The fastest gear after the motor in a model servo spins on a fixed pin and passes the drive upwards. Heights are from the bush face on which it rests, and are taken with this gear 0.1 mm up in its end play.

- Pin: hardened and ground, 2 mm m6. The next gear on it starts at 4.0 mm and can float upwards.
- It drives a 48-tooth brass wheel, module 0.3, 20°, shift -0.3, 9 mm away, between 1.9 and 3.4 mm. Ratio 4:1.
- It is driven through a brass wheel 1.1 mm thick, which is to be fixed on it between 0.3 and 1.4 mm. The wheel's hole can be broached to suit; the pinion enters from above.
- Up to 3,200 rpm free, and 0.044 N m at stall. Greased once for life.
- 20,000 a year.

This pinion is gear and bearing at once. There is no room for a bush: 12 teeth at module 0.3 have a root diameter of 3.03 mm, which leaves 0.5 mm of wall round the pin. So I choose phosphor bronze, which runs well on a hardened pin, and turn, ream and hob it from bar.

The bore is 2.03 mm, 0.02 to 0.03 mm over the pin. The tooth force at stall is 0.044 / 0.0018 = 24 N, which spread over the 2 x 3.2 mm of bore between the lead-ins is about 4 MPa. At 3.8 mm long, the pinion uses nearly all of the 4.0 mm below the next gear. Both mouths of the bore have a lead-in.

The lower 1.3 mm of the teeth are turned down to 3.8 mm and tapered to a 3.2 mm pilot. Pressed into the wheel's broached hole, they carry the torque on their flanks, and the step above them sets the wheel's height.

CAD program (CadQuery, mm):

```python
"""First pinion."""

from math import acos, cos, pi, radians, sin, tan
import cadquery as cq

LEAD_IN = 0.3
BORE_LEAD_ANGLE = 30
PRESSURE_ANGLE = 20

module, count, shift, backlash = 0.3, 12, 0.3, 0.02
pitch_d = module * count
tip_d = pitch_d + 2 * module * (1 + shift)
root_d = pitch_d - 2 * module * (1.25 - shift)

# Heights in the product, where the bush face is at 25.5: its two ends, and the step where its teeth are turned down to the stubs through which the wheel drives it.
# The stubs taper to a round pilot, so that the pinion centres in the wheel and, when turned, drops into its teeth before the press begins.
stub_end, step, end = 25.6, 26.9, 29.4
stub_d, pilot_d, taper = 3.8, 3.2, 0.5
length = abs(end - stub_end)
stub_l = abs(step - stub_end)

FIRST_BORE_D = 2.03


def polar(radius, angle):
    return radius * cos(angle), radius * sin(angle)


def spun(points):
    """A round piece, from the (radius, z) points of its half section."""
    return cq.Workplane("XZ").polyline(points).close().revolve(360, (0, 0, 0), (0, 1, 0))


def tooth_outline():
    """Involute teeth with rounded roots, the first on +X."""
    base = pitch_d / 2 * cos(radians(PRESSURE_ANGLE))
    tip, root = tip_d / 2, root_d / 2
    foot = root + module / 4
    thickness = module * (pi / 2 + 2 * shift * tan(radians(PRESSURE_ANGLE))) - backlash

    def half(r):
        roll = acos(min(base / r, 1))
        return thickness / pitch_d + tan(radians(PRESSURE_ANGLE)) - radians(PRESSURE_ANGLE) - tan(roll) + roll

    radii = [foot + (tip - foot) * k / 5 for k in range(6)]
    pitch = 2 * pi / count
    outline = cq.Workplane("XY").moveTo(*polar(foot, -half(foot)))
    for k in range(count):
        a = k * pitch
        outline = (
            outline
            .spline([polar(r, a - half(r)) for r in radii[1:]], includeCurrent=True)
            .threePointArc(polar(tip, a), polar(tip, a + half(tip)))
            .spline([polar(r, a + half(r)) for r in radii[-2::-1]], includeCurrent=True)
            .threePointArc(polar(root, a + pitch / 2), polar(foot, a + pitch - half(foot)))
        )
    return outline.close()


def mouth_d(bore):
    return bore + 2 * LEAD_IN * tan(radians(BORE_LEAD_ANGLE))


def running_bore(d, length):
    """A through hole with a lead-in at each end."""
    r, mouth = d / 2, mouth_d(d) / 2
    return spun([(0, 0), (mouth, 0), (r, LEAD_IN), (r, length - LEAD_IN), (mouth, length), (0, length)])


def pinion_teeth():
    """Stub end down, on z = 0."""
    stub, outside = stub_d / 2, tip_d / 2 + 1
    turned = spun([(pilot_d / 2, 0), (outside, 0), (outside, stub_l), (stub, stub_l), (stub, taper)])
    return tooth_outline().extrude(length).cut(turned)


result = pinion_teeth().cut(running_bore(FIRST_BORE_D, length))
```
